- Keeps an upright battery pack from sliding backwards on a small rover.
- Datum: a 4.2 mm hole through an 8 mm square upright post, on the post's front face.
- The pack's back face is 11 mm in front of that face. The pack is 16 mm wide and covers 5 to 21 mm to the right of the hole.
- A circuit board on the same post ends 9 mm below the hole's centre.
- Load: the pack's weight, 1.1 N, when the rover is stood on its tail.
- The pack has a soft plastic skin and must not be cut or shorted.
- One per rover, 1,000 a year.

The pack's skin rules out a sharp metal edge, so I use nylon. The part is a plain block, and 1,000 a year doesn't call for a mould: it is sawn from bar and drilled once in a jig.

Its 10 mm thickness leaves 1 mm to the pack, enough to slide the pack in. The block is 24 mm long and reaches 20 mm to the right of the hole, behind 15 of the pack's 16 mm. At 8 mm high it matches the post and stays 5 mm above the board.

One M4 through the 4.2 mm hole holds it. The pack presses parallel to the screw, so it doesn't turn the block. The long edges are rounded by 0.5 mm. The free end's front edge lies 1 mm inside the pack's right side, where the soft skin slides across it as the pack goes in. Left as sawn it would be sharp there, so it is rounded by 0.5 mm too, after sawing. The rest of that end stays as sawn.

CAD program (FreeCAD, mm):

```python
"""Battery stop."""

import FreeCAD as App
import Part
from FreeCAD import Vector

GRID = 8
BEAM_HOLE, BEAM_EDGE = 4.2, 0.5
STOP = (24, 10, 8)


def make_battery_stop():
    """Reaches out from the post behind the pack, toward -x, which is the rover's right; z runs forward along its screw, from the post's front face"""
    length, thick, high = STOP
    left = GRID / 2 - length
    part = Part.makeBox(length, high, thick, Vector(left, -high / 2, 0))
    long_edges = [e for e in part.Edges if abs(e.Length - length) < 1e-6]
    entry = [
        e for e in part.Edges
        if e.CenterOfMass.isEqual(Vector(left, 0, thick), 1e-6)
    ]  # the free end's front edge: the pack's skin slides in across it
    part = part.makeFillet(BEAM_EDGE, long_edges + entry)
    return part.cut(Part.makeCylinder(BEAM_HOLE / 2, thick + 2, Vector(0, 0, -1)))


result = make_battery_stop()
Part.show(result)
```
